A robot joint's end cover needs a seal against dust and splashes (IP54). The cover comes off for service and goes back on.

- The seal lies on the end of a Ø90 barrel that is cut by a plane at 20°, so the sealing face is a flat oval ring.
- Measured across the barrel, the wall there is 3.0 mm thick at its thinnest.
- The cover's matching seat is about 1.9 mm wide, next to a locating wall 45.2 mm from the axis.
- Screw posts fix the closed gap at 1.4 mm. The cover is thin plastic on three screws, so the seal must not push hard.
- It has to stay in the cover when the cover is lifted off.
- 6,000 are needed each year.

A thin cover on three screws would bow over solid rubber, so the seal is closed-cell foam. It is 2 mm thick and squeezed to 1.4 mm, or 30%, which takes up unevenness with little force.

The barrel's slanted end is an ellipse. The outer half axes are therefore 45/cos 20° = 47.9 mm and 45 mm; a round ring would miss the rim at the high and low ends. The strip is 3.2 mm wide, close to the barrel's wall, and spans the cover's narrower seat with some room for misplacement.

The ring is die cut in one piece from self-adhesive sheet. It has no joint that could leak, and its adhesive holds it in the cover. At the seat, the 0.2 mm between its edge and the locating wall lets it lie flat without buckling. The wall runs along the barrel's axis, not square to the seat, so at the high end it closes in by 2 × tan 20° = 0.7 mm over the foam's thickness. There it presses the foam's free corner in by about 0.5 mm, which the soft foam takes up.

The part in build123d (millimetres):

```python
"""Large gasket."""

import math
from functools import cache
from build123d import *

CLOSE = 0.02
SLIP = 0.04
PRESS = 0.002  # of the diameter, between ground steel faces
GROOVE = 1
BAND_STRETCH = 0.7
LEDGE = 1
SCREW_EDGE, SPIGOT_SHORT = 1.5, 0.2  # screw diameters to the socket's mouth and to the spigot's end; a tube stops short of the ledge
RUNNING_GAP = 0.5
GASKET = 2
BOARD, BOARD_LIFT = 1.6, 15
PILOT = 1.5
LIP = 1
PRELOAD_GAP = 1.2
TIE_POST_Y = 6
RETAINER_NECK = 2
RETAINER_RIM = 1.5
HUB_WEB = 1
SPACER = 0.5
FRICTION = 0.76
STAR = 1.52
HEAD_HEIGHT, AIR_GAP, DISC = 0.9, 0.4, 1.5
OUTPUT_RING_HEIGHT = 7.3
TUBE_SHORT = 0.2
TUBE_PLAY = 0.015


def tan(degrees):
    return math.tan(math.radians(degrees))


def spaced(count):
    """Even angles that straddle the x axis."""
    return [360 * (k + 0.5) / count for k in range(count)]


class Seam:
    """A socket that takes a spigot and radial countersunk screws under a flat ring. z = 0 is its mouth; it runs down."""

    def __init__(self, r, socket, band, screw, length, count):
        self.r, self.socket, self.band, self.screw, self.length, self.count = r, socket, band, screw, length, count
        self.edge = SCREW_EDGE * screw
        self.groove, self.depth, self.throat = r - GROOVE, 2 * self.edge + SPIGOT_SHORT, socket - LEDGE
        self.spigot, self.band_bore = socket - SLIP / 2, self.groove - BAND_STRETCH

    def screws(self, r):
        """Where the screws cross radius r, with z pointing outward."""
        return [Rot(Z=a) * Pos(r, 0, -self.edge) * Rot(Y=90) for a in spaced(self.count)]


class JointSize:
    """One size of joint. z runs from output to lid and x to the side port; z = 0 is the port's axis."""

    def __init__(self, name, **sizes):
        self.__dict__.update(sizes, name=name)
        self.r, self.end = self.seam.r, RUNNING_GAP - self.out
        self.rim_plane = Plane((0, 0, self.rim), x_dir=(1, 0, tan(self.slope)), z_dir=(-tan(self.slope), 0, 1))
        self.rim_top = self.rim + self.r * tan(self.slope)
        self.roller_z = self.spline_h - self.out
        self.gear_seat = self.roller_z + self.roller_h + self.brim
        self.web = self.gear_seat + 4
        self.front_bearing = self.gear_seat + 1.5 - self.bearing_h
        self.seal_z = self.front_bearing - PRELOAD_GAP - self.seal_h - 0.2
        self.hub_end = self.seal_z - LIP
        self.stack_z = self.web + 1 + self.turns
        self.deck = self.stack_z + self.stack + self.turns + 2
        self.plate_top = self.deck + self.bearing_h
        self.board_z = self.plate_top + BOARD_LIFT
        self.board_top = self.board_z + BOARD
        self.lid_seat = self.board_top + self.lid_post
        self.shaft_z = self.roller_z - self.cam_h + LIP
        self.brake_z = self.plate_top - PILOT + RETAINER_NECK + RETAINER_RIM
        self.brake_top = self.brake_z + 2 * (SPACER + FRICTION) + STAR
        self.motor_ring_z, self.output_ring_z = self.board_z - HEAD_HEIGHT - AIR_GAP - DISC, self.board_top + HEAD_HEIGHT + AIR_GAP
        self.shaft_top = self.motor_ring_z - HUB_WEB
        self.tube_z = LIP - self.out - self.flange_web
        self.tube_top = self.output_ring_z + OUTPUT_RING_HEIGHT - TUBE_SHORT
        self.flange_pilot, self.cable_way = self.spline_h - self.cam_h - 0.5, round(self.tube_mouth + 0.3, 1)
        self.plate_r, self.board_r, self.catch_r = self.r - 4.5, self.post_r + 3.6, self.stator_d / 2 + 2.5
        self.seal_d, self.collar_d, self.rotor_bore = self.shaft_d + 6, self.shaft_d + 2.5, self.shaft_d + 4
        self.hub_bore = round(self.shaft_d * (1 - PRESS), 3)
        self.bearing_seat = self.bearing_d + CLOSE  # G6: the rings slide under the preload and centre on the gear, then the retaining compound sets
        self.journal, self.tie_post_x = self.tube_d - TUBE_PLAY, math.sqrt(self.post_r**2 - TIE_POST_Y**2)
        self.gear_thread = self.gear_screw_length - self.roller_h - self.brim + 1
        self.plate_thread = self.plate_screw_length - self.bearing_h + 1
        self.plate_angles = [self.rib_angle, 180 - self.rib_angle, 180 + self.rib_angle, 360 - self.rib_angle]


LARGE = JointSize(
    "Large", seam=Seam(45, 40.5, 10.5, 4, 10, 8), out=61, port=59, rim=31.5, slope=20, top=57, crown=11, post_r=36, screw=3,
    gear=17, gear_d=80, gear_circle=74, gear_angles=range(0, 360, 30), gear_screw_length=25, race_d=65, roller_h=14, brim=3,
    spline_d=60, spline_h=14, spline_circle=54, spline_bore=46, teeth_d=43.2, cam_h=7.5,
    flange_web=4.5, flange_angles=range(0, 360, 45), flange_screw_length=25, tube_d=9.525, tube_mouth=7.938,
    stator_d=60, stator_bore=36, stack=25, turns=5, shaft_d=20, shaft_bore=15, bearing=6804, bearing_d=32, bearing_h=7, seal_h=4,
    rib_angle=30, plate_screw_length=12, washer_d=28, lobes=4, brake_newtons=115, springs=4, spring_strip=0.42, lid_post=15, socket_r=24,
    tube_bearing="R1038", tube_bearing_d=15.875, pole=1.5, disc_d=34.5, disc_bore=18.5, head="iC-MU150", head_r=13.5,
)


def gasket_axes(j):
    """Half axes of the gasket's outer and inner edge."""
    long = j.r / math.cos(math.radians(j.slope))
    return (long, j.r), (long - 3.2, j.r - 3.2)


@cache
def make_gasket(j):
    outer, inner = gasket_axes(j)
    with BuildPart() as gasket:
        with BuildSketch():
            Ellipse(*outer)
            Ellipse(*inner, mode=Mode.SUBTRACT)
        extrude(amount=GASKET)
    return gasket.part


result = make_gasket(LARGE)
```
